This is the middle body of a servo motor with a 140 mm square flange. It holds the wound steel core, joins the two end shields and sheds heat. Distances run from its front face.
- Core: 124.2 ± 0.055 mm across, 90 mm long, its front end at 26 mm. It must stay central and must not turn under 33 N m with the body at up to 85 °C. It has no key or pin.
- Shields: spigots of 122 mm in front and 125 mm behind, both h6, 8 mm long, with O-rings. The joint faces are 160 mm apart.
- Each shield has four M6 screws on a 142 mm circle, 30° above and below the horizontal, reaching up to 13 mm in.
- Four M10 bolts on a 165 mm circle, on the diagonals, need 20 mm of free width along the outside.
- About 170 W of heat, still air at 40 °C, coolant spray.
- Room for an 80 × 44 mm label.
- 5,000 a year.

The section is the same from end to end, so it is extruded in 6063-T6, sawn to 160 mm and bored. One die gives the cooling grooves and eight screw ports; four ports are tapped 16 mm deep at each end.

The seat is bored to 124 mm H7, so the core is 0.105 to 0.255 mm too large and is shrunk in. Aluminium outgrows steel by 0.0014 mm/K at this diameter, so even the loosest core grips until about 95 °C. A 1 mm shoulder at 26 mm stops it.

At the tightest fit the hoop stress averages at most 0.255 / 124 × 69,000 = 142 MPa, and more would gather in any thin place of the wall. The corners are stepped in to 46 mm for the M10 bolts, and their 11.5 mm root radius leaves 7.8 mm of wall, against 7.5 mm at the flat strips. Each side has a 56 mm strip, which takes the label, between two sets of three grooves 3.5 mm deep.

The body can't shed the 170 W by itself. Its outside measures 0.104 m² with the grooves, and at 85 °C in still air at 40 °C it gives off about 12 W/m²K × 0.104 m² × 45 K = 56 W. The other 110 W or so must leave through the shields, most of it into the machine that the front one is bolted to. No section within 140 mm cures this: it would take 170 / (12 × 45) = 0.31 m², three times the present outside, and the wall has no depth for such grooves.

The lead engineer must therefore choose before the body is made:
- Rate the motor only for machines that take the 110 W or so with the body at no more than 85 °C, and name the mounting plate in the data sheet. This is usual for servo motors and leaves the body as it is, so it is the first choice.
- Add a fan, which must raise the 12 to 170 / (0.104 × 45) = 36 W/m²K.
- Lower the continuous load. Nearly all the heat comes from the winding and grows with the square of the torque, so the body alone would allow √(56 / 170) = 57% of the rated torque.

CAD program (FreeCAD, mm):

```python
"""Housing."""

from math import cos, radians, sin, tan

import FreeCAD as App
import Part
from FreeCAD import Vector

SIDE = 140
FLANGE_T = 16
HOUSING_END_AT = 176
LEAD_IN = 0.5
CORE_DRILL = {3: 2.5, 4: 3.3, 5: 4.2, 6: 5, 8: 6.8, 10: 8.5}
TIE_CIRCLE = 142
TIE_ANGLE = 30
TIE_SCREW = 6
FRONT_REGISTER, REAR_REGISTER = 122, 125
HOUSING_L = HOUSING_END_AT - FLANGE_T
STEP_IN = 46
STEP_RADIUS = 11.5  # the corners carry the shrink fit with as much wall as the flat strips have
STRIP_W, STRIP_SINK = 56, 0.5
RIB_COUNT, RIB_PITCH, RIB_TIP = 3, 6, 1.6
RIB_DEPTH, RIB_FLARE = 3.5, 0.8
RAW_BORE = 120.5
PORT_THREAD = 16
CORE_AT = 42
CORE_L = 90
CORE_END_AT = CORE_AT + CORE_L
STATOR_D = 124


def polar(radius, angle):
    return radius * cos(radians(angle)), radius * sin(radians(angle))


def turned(x, y, angle):
    c, s = polar(1, angle)
    return x * c - y * s, x * s + y * c


SIDE_TIES = [polar(TIE_CIRCLE / 2, a) for a in (TIE_ANGLE, 180 - TIE_ANGLE, 180 + TIE_ANGLE, -TIE_ANGLE)]
ALL_TIES = SIDE_TIES + [(y, x) for x, y in SIDE_TIES]


def rounded(corners):
    """Start, middle and end of the arc at each corner of a closed outline."""
    points, turns = [Vector(x, y, 0) for x, y, radius in corners], []
    for k, (x, y, radius) in enumerate(corners):
        here = points[k]
        back, on = (points[k - 1] - here).normalize(), (points[(k + 1) % len(points)] - here).normalize()
        half = back.getAngle(on) / 2
        turns.append((here + back * (radius / tan(half)), here + (back + on).normalize() * (radius / sin(half) - radius), here + on * (radius / tan(half))))
    return turns


def outline(corners):
    """A face through corners (x, y, radius)."""
    edges, turns = [], rounded(corners)
    for (start, middle, end), following in zip(turns, turns[1:] + turns[:1]):
        edges.append(Part.Arc(start, middle, end).toShape())
        edges.append(Part.LineSegment(end, following[0]).toShape())
    return Part.Face(Part.Wire(edges))


def section(corners):
    """Half a section (r, z) of a round piece."""
    points = [Vector(r, 0, z) for r, z in corners]
    return Part.Face(Part.makePolygon(points + points[:1]))


def disc(radius, x=0, y=0):
    return Part.Face(Part.Wire(Part.makeCircle(radius, Vector(x, y, 0))))


def cross(edge):
    """The corners of a square with stepped-in corners; `edge` is the top arm's face, from right to left."""
    quarter = [(STEP_IN, STEP_IN, STEP_RADIUS), *edge]
    return [(*turned(x, y, angle), radius) for angle in (0, 90, 180, 270) for x, y, radius in quarter]


def housing_profile():
    """The extruded section: a flat strip between two sets of cooling ribs on each side, and eight screw ports."""
    top, half = SIDE / 2, [(STEP_IN, SIDE / 2, 0.6)]
    for k in reversed(range(RIB_COUNT)):
        near = STRIP_W / 2 + k * RIB_PITCH
        far = near + RIB_PITCH - RIB_TIP
        half += [(far, top, 0.6), (far - RIB_FLARE, top - RIB_DEPTH, 1), (near + RIB_FLARE, top - RIB_DEPTH, 1), (near, top if k else top - STRIP_SINK, 0.6)]
    profile = outline(cross(half + [(-x, y, r) for x, y, r in reversed(half)]))
    holes = [disc(RAW_BORE / 2)] + [disc(CORE_DRILL[TIE_SCREW] / 2, x, y) for x, y in ALL_TIES]
    return profile.cut(holes).Faces[0]


front, seat, rear = FRONT_REGISTER / 2, STATOR_D / 2, REAR_REGISTER / 2
shoulder, mouth = CORE_AT - FLANGE_T, CORE_END_AT - FLANGE_T
housing = housing_profile().extrude(Vector(0, 0, HOUSING_L))

# Both registers and the stator's seat, with lead-ins for O-rings and stator
bore = section([(0, 0), (front + LEAD_IN, 0), (front, 3 * LEAD_IN), (front, shoulder), (seat, shoulder), (seat, mouth), (rear, mouth + 2),
                (rear, HOUSING_L - 3 * LEAD_IN), (rear + LEAD_IN, HOUSING_L), (0, HOUSING_L)])
housing = housing.cut(bore.revolve(Vector(0, 0, 0), Vector(0, 0, 1), 360))

ports = [Part.makeCylinder(TIE_SCREW / 2, PORT_THREAD, Vector(x, y, z))
         for z in (0, HOUSING_L - PORT_THREAD) for x, y in SIDE_TIES]
housing = housing.cut(ports).removeSplitter()

result = housing
Part.show(result)
```
